- Job: top of a dredging robot's watertight body; carries the hatch frame and the rear crane loops.
- Datum: centre of the opening between the body's stainless walls, x toward the stern. The opening is 424 mm along x and 440 mm across.
- Hatch frame: centred at x 13, outside 292 × 400, inside 248 × 356. Its 22 M6 threads are tapped right through after welding, on a 274 × 382 rectangle: six along each long-x row, seven along each cross row, corners shared.
- Crane loops of 8 mm rod: legs at x 175 and 203, y ±203, reaching 14 mm below the top face. Up to 2 kN per loop.
- Three cable glands, M12 × 1.5 with 8 mm of thread and a face O-ring: x −169, y −116, −58 and 0.
- 5 m of dirty water outside; up to 0.35 bar inside.
- 50 a year.

The plate must close a welded body, hold threads and take crane loads without opening a leak path. I use 15 mm stainless 304, laser cut to 424 × 440 mm, which welds directly to the walls.

The hatch copies the frame's 248 × 356 mm opening. Under each of the frame's 22 threads I drill a pocket 8 mm wide and 5 mm deep. The tap runs out into it, and 10 mm of deck stays closed below.

The loop holes are 8.2 mm, right through. The legs end 1 mm short of the inside, which leaves a place for a sealing weld there. At 2 kN, two 8 mm legs see 2,000 / 100 = 20 MPa.

The gland threads are cut after welding, each in a spot face 22 mm wide and 1 mm deep, so its O-ring meets a flat surface. The remaining 14 mm of thread exceeds the gland's 8 mm.

The part in build123d (millimetres):

```python
"""Deck."""

from build123d import *

LEFT, RIGHT = SIDES = (-1, 1)
BOW_X = 567
BOX_L, BOX_HALF = 459, 235
TUB_T, BOX_T = 20, 15  # plates
BOX_IN = BOX_HALF - BOX_T
DECK_L = BOX_L - TUB_T - BOX_T
DECK_X = BOW_X + TUB_T + DECK_L / 2
SPOT_T, SPOT_D = 1, {12: 22, 16: 30, 20: 36, 33: 50}  # depth, and diameter by thread
LID_X, LID_L, LID_W = 812, 292, 400
LID_R = 6
LID_INSET, LID_ROWS = 9, (6, 7)  # its screws
COAMING_W = 22
RUN_OUT_D, RUN_OUT_L = 8, 5  # pockets in the deck, for the tap that comes through the coaming
LID_HOLES = [((i / (LID_ROWS[0] - 1) - 0.5) * (LID_L - 2 * LID_INSET), (j / (LID_ROWS[1] - 1) - 0.5) * (LID_W - 2 * LID_INSET))
             for i in range(LID_ROWS[0]) for j in range(LID_ROWS[1]) if i in (0, LID_ROWS[0] - 1) or j in (0, LID_ROWS[1] - 1)]
LOOP_X, LOOP_Y = 988, 203  # lifting loops
LOOP_R = 14
LOOP_HOLE = 8.2
FINE = 1.5
GLAND_X, GLAND_Y, GLAND_PITCH = 630, -116, 58  # on the open deck, with room for a spanner all round each
GLANDS = [(GLAND_X, GLAND_Y + k * GLAND_PITCH) for k in range(3)]  # for the camera, the lamp and the speed sensor


def moved_by(points, dx=0, dy=0):
    return [(x + dx, y + dy) for x, y in points]


def holes(points, d):
    with Locations(*points):
        Circle(d / 2, mode=Mode.SUBTRACT)


def blind_holes(places, d, depth):
    """Round holes, pockets and spot faces; each goes down from its place. Threads are drawn at their outside diameter."""
    with Locations(*places):
        Cylinder(d / 2, depth, align=(Align.CENTER, Align.CENTER, Align.MAX), mode=Mode.SUBTRACT)


LOOP_HOLES = [(LOOP_X - DECK_X + k * LOOP_R, s * LOOP_Y) for s in SIDES for k in (-1, 1)]
RUN_OUTS = moved_by(LID_HOLES, LID_X - DECK_X)
DECK_PORTS = {(12, FINE): moved_by(GLANDS, -DECK_X)}


def spot_faced(ports, outside, wall):
    """Threads through a wall, each in a spot face on its outside."""
    for (d, _), points in ports.items():
        places = [Pos(x, y) * outside for x, y in points]
        blind_holes(places, d, wall)
        blind_holes(places, SPOT_D[d], SPOT_T)


def hatch():
    RectangleRounded(LID_L - 2 * COAMING_W, LID_W - 2 * COAMING_W, LID_R, mode=Mode.SUBTRACT)


with BuildPart() as plate:
    with BuildSketch():
        Rectangle(DECK_L, 2 * BOX_IN)
        with Locations((LID_X - DECK_X, 0)):
            hatch()
        holes(LOOP_HOLES, LOOP_HOLE)
    extrude(amount=BOX_T)
    spot_faced(DECK_PORTS, Pos(0, 0, BOX_T), BOX_T)
    blind_holes([(x, y, BOX_T) for x, y in RUN_OUTS], RUN_OUT_D, RUN_OUT_L)

result = plate.part
```
